The torch cable of a welding robot must be held clear of the forearm as it leaves the wire feeder. This part reaches forward from the feeder's bracket and carries it.

- Bracket: 3 mm mild steel with a flat side flange, 24 mm deep. At least 160 mm of its length is free, back from the bracket's front end.
- The flange rises forward at 12° to the forearm. The carried cable should run within 5° of the forearm's direction.
- Support must reach at least 300 mm ahead of the bracket's front end.
- Load at the tip: 20 N at rest, 40 N when the arm jerks, with no lasting bend.
- The cable's jacket rubs along it, so nothing sharp.
- Spatter and dust; 1,500 a year.

A plain round bar is kind to the cable and needs no cutting out. I take 14 mm, in S235. It stands out 334 mm from the bracket, so 40 N at the tip gives 13.4 N m, and 13,400 / 269 = 50 MPa, far below the 235 MPa that would bend it for good. At rest the tip sags less than 1 mm.

It is so thick for the sake of years of jerks, not of one. A bar of 8 mm in S355 would stand one jerk, at 266 MPa. But each jerk from 20 to 40 N would swing the stress where the weld ends by 20 x 334 / 50.3 = 133 MPa. A weld's end endures about 40 MPa without end; at 133 MPa it may crack after some 150,000 jerks. At 12 mm the swing is 39 MPa, but a jerk doubles the bar's own weight too, which makes it 42. At 14 mm it is 20 x 334 / 269 = 25 MPa, and 27 with the bar's weight.

The first 192 mm are straight, and 143 mm of them lie along the flange, long enough to weld it there. One bend of 9°, on a 30 mm radius, then turns the bar down, and 280 mm of straight bar follow. Since the flange rises at 12°, the cable ends up 3° off the forearm's line. The bend lies some 50 mm ahead of the bracket, clear of the weld. Both ends are chamfered by 1 mm for the sake of the jacket. Bar and bracket are painted together.

The bar alone doesn't keep the cable from rolling off it. Two leather straps, which spatter doesn't melt, hold the cable to it, one near the bend and one near the tip. Each is buckled tight round the bar, with the buckle on the side away from the cable, and has a second loop that lies loose round the cable. They come with the arm and are put on when the cable is laid.

The part in build123d (millimetres):

```python
"""Cable rod. The origin is the centre of its rear end, 143 mm behind the bracket's front end; x runs forward along the flange, z up in the flange's plane.
Two leather straps, which aren't drawn, hold the cable to it."""

from build123d import *

LEAD_IN = 0.5
ROD_D = 14  # for the weld's end, which years of jerks would crack on a thinner bar
ROD_RUN = (192, 280)
ROD_BEND = 9
ROD_BEND_R = 30

with BuildPart() as support:
    with BuildLine(Plane.XZ):
        first = Line((0, 0), (ROD_RUN[0], 0))
        bend = JernArc(first @ 1, (1, 0), ROD_BEND_R, -ROD_BEND)
        Line(bend @ 1, bend @ 1 + (bend % 1) * ROD_RUN[1])
    with BuildSketch(Plane.YZ):
        Circle(ROD_D / 2)
    sweep()
    chamfer(support.faces().filter_by(GeomType.PLANE).edges(), 2 * LEAD_IN)

result = support.part
```
